A gearmotor drives one track of a rescue robot through a roller chain, and needs a mount that lets the fitter tighten that chain. From the motor's axis, its face has a 25 mm pilot and four M4 threads at 17.5 mm radius, 45° off the chain's line. Four standoffs with M5 threads stand 28 mm along the chain and 34 mm across it, to either side. The chain's near side runs 5.5 mm from the motor's face. Peak torque is 7.4 N m on a sprocket of 19.2 mm pitch radius. Inside the closed hull it stays dry, and four are made a year.

The chain pulls with 7.4 / 0.0192 = 385 N, and the plate passes this to four standoffs. A flat piece of 3 mm 6061, 80 x 84 mm, is laser-cut for it.

Each standoff gets a 5.5 mm slot with 6 mm of travel along the chain. The fitter slides motor and plate together and then clamps four screws.

Over the plate only 2.5 mm remain under the chain, which crosses the motor's screws. Their holes are therefore drilled and countersunk, and the heads lie flush. The 25.2 mm hole fits the motor's pilot, so the screws do not have to centre it. At least 5 mm of metal is left outside the slots.

CAD program (FreeCAD, mm):

```python
"""Motor plate."""

import math
import FreeCAD as App
import Part
from FreeCAD import Vector

PLATE = 3
CLEAR = {2: 2.4, 2.5: 2.9, 3: 3.4, 4: 4.5, 5: 5.5, 6: 6.6, 8: 9.0}  # clearance drills
SUNK = 2.24  # ISO 10642 head, in diameters
SPIGOT_PLAY = 0.2
MOTOR_PILOT = 25
MOTOR_SCREWS = [(17.5 * math.cos(math.radians(a)), 17.5 * math.sin(math.radians(a))) for a in (45, 135, 225, 315)]
MOTOR_SLOT = 6
MOTOR_PLATE = (80, 84, 8)
MOTOR_POSTS = [(x, z) for x in (-28, 28) for z in (-34, 34)]


def countersink(m, x, y):
    depth = (SUNK * m - CLEAR[m]) / 2
    return Part.makeCone(CLEAR[m] / 2, SUNK * m / 2, depth, Vector(x, y, PLATE - depth))


def holes(places, d):
    """Round holes through the plate."""
    return [Part.makeCylinder(d / 2, PLATE + 2, Vector(x, y, -1)) for x, y in places]


def slot(x, y, length, d):
    """A slot along x through the plate, length between its end centres."""
    a, r = length / 2, d / 2
    wire = Part.Wire([
        Part.LineSegment(Vector(-a, -r, 0), Vector(a, -r, 0)).toShape(),
        Part.Arc(Vector(a, -r, 0), Vector(a + r, 0, 0), Vector(a, r, 0)).toShape(),
        Part.LineSegment(Vector(a, r, 0), Vector(-a, r, 0)).toShape(),
        Part.Arc(Vector(-a, r, 0), Vector(-a - r, 0, 0), Vector(-a, -r, 0)).toShape(),
    ])
    return Part.Face(wire).extrude(Vector(0, 0, PLATE + 2)).translated(Vector(x, y, -1))


def make_motor_plate():
    width, height, radius = MOTOR_PLATE
    plate = Part.makeBox(width, height, PLATE, Vector(-width / 2, -height / 2, 0))
    corners = [e for e in plate.Edges if e.BoundBox.ZLength > PLATE / 2]
    plate = plate.makeFillet(radius, corners)

    cuts = holes([(0, 0)], MOTOR_PILOT + SPIGOT_PLAY)
    cuts += holes(MOTOR_SCREWS, CLEAR[4])
    cuts += [slot(x, y, MOTOR_SLOT, CLEAR[5]) for x, y in MOTOR_POSTS]  # to tighten the chain
    plate = plate.cut(cuts)
    return plate.cut([countersink(4, x, y) for x, y in MOTOR_SCREWS])


result = make_motor_plate()
Part.show(result)
```
